A child switches this small quadcopter on and off through its top cover; your part carries the finger's push to a tactile switch on the circuit board. Take the board's top face as z = 0, on the switch's axis; sizes in mm.
- Switch: body 4.5 square, top at z 3; round plunger 2.5 across, top at z 5, stroke 0.25, force 1.6 N. The part must stay on the plunger without other support.
- Cover: round hole 6.1 across, its underside at z 7.7 and its outer crown at z 9.5. The part goes in with the board, before the cover, and must not fall out through the hole.
- No stack of tolerances may hold the switch down.
- Indoor use, frequent pressing. We need 200,000 a year.

The plunger is the only support, so the foot is a socket with six flats, 2.42 mm across and 1.4 mm deep. The flats crush locally onto the 2.5 mm plunger, which takes up tolerance with less force than a round bore. A lead-in finds the plunger, and its end bears on a shoulder, so the push does not rely on the grip.

The foot ends at z 3.6, still 0.35 mm clear of the switch body when pressed. The cap is 5.6 mm across, with 0.25 mm of play round it, and its top stands 0.5 mm proud. That is twice the stroke, so the cap never sinks below the cover.

A flange 7.2 mm across is too big for the hole and keeps the piece in. It stops 0.4 mm short of the cover, which absorbs the stack. Moulded ABS gives firm flats and a neat cap; the mould parts under the flange.

The model, in CadQuery:

```python
"""Button, on the switch's axis. Heights count from the quadcopter's feet, so the board's top face lies at z = 20.6."""

import math

import cadquery as cq

SKIN = 0.9
COVER_T = 1
BUTTON_D = 5.6
BUTTON_TOP = 30.6
BUTTON_SEAT_Z = 28.3
BUTTON_BORE, BUTTON_SOCKET_L = 2.42, 1.4  # six flats crush onto the 2.5 plunger of a tactile switch
BUTTON_FLOAT = 0.4  # between flange and cover, so that no stack of tolerances holds the switch down
BUTTON_RIM_Z = BUTTON_SEAT_Z - BUTTON_FLOAT - SKIN
BOARD_T = 0.8
BOARD_Z = 19.8
BOARD_TOP = BOARD_Z + BOARD_T
SWITCH_H = 5

r, bore, seat, rim = BUTTON_D / 2, BUTTON_BORE / 2, BOARD_TOP + SWITCH_H, BUTTON_RIM_Z
foot = seat - BUTTON_SOCKET_L

# Cap with a flange under the cover, and a socket that is pressed onto the switch's plunger
part = (
    cq.Workplane("XZ")
    .polyline([(0, BUTTON_TOP - COVER_T), (bore - 0.3, BUTTON_TOP - COVER_T), (bore - 0.25, foot + 0.55), (bore + 0.3, foot),
               (bore + COVER_T + 0.1, foot), (bore + COVER_T + 0.15, rim), (r + 0.8, rim), (r + 0.8, rim + SKIN), (r, rim + SKIN), (r, BUTTON_TOP), (0, BUTTON_TOP)])
    .close()
    .revolve(360, (0, 0), (0, 1))
    .faces(">Z").edges().fillet(0.45)
)
socket = (
    cq.Workplane("XY", origin=(0, 0, foot))
    .polygon(6, BUTTON_BORE / math.cos(math.pi / 6))
    .extrude(BUTTON_SOCKET_L)
)

result = part.cut(socket)
```
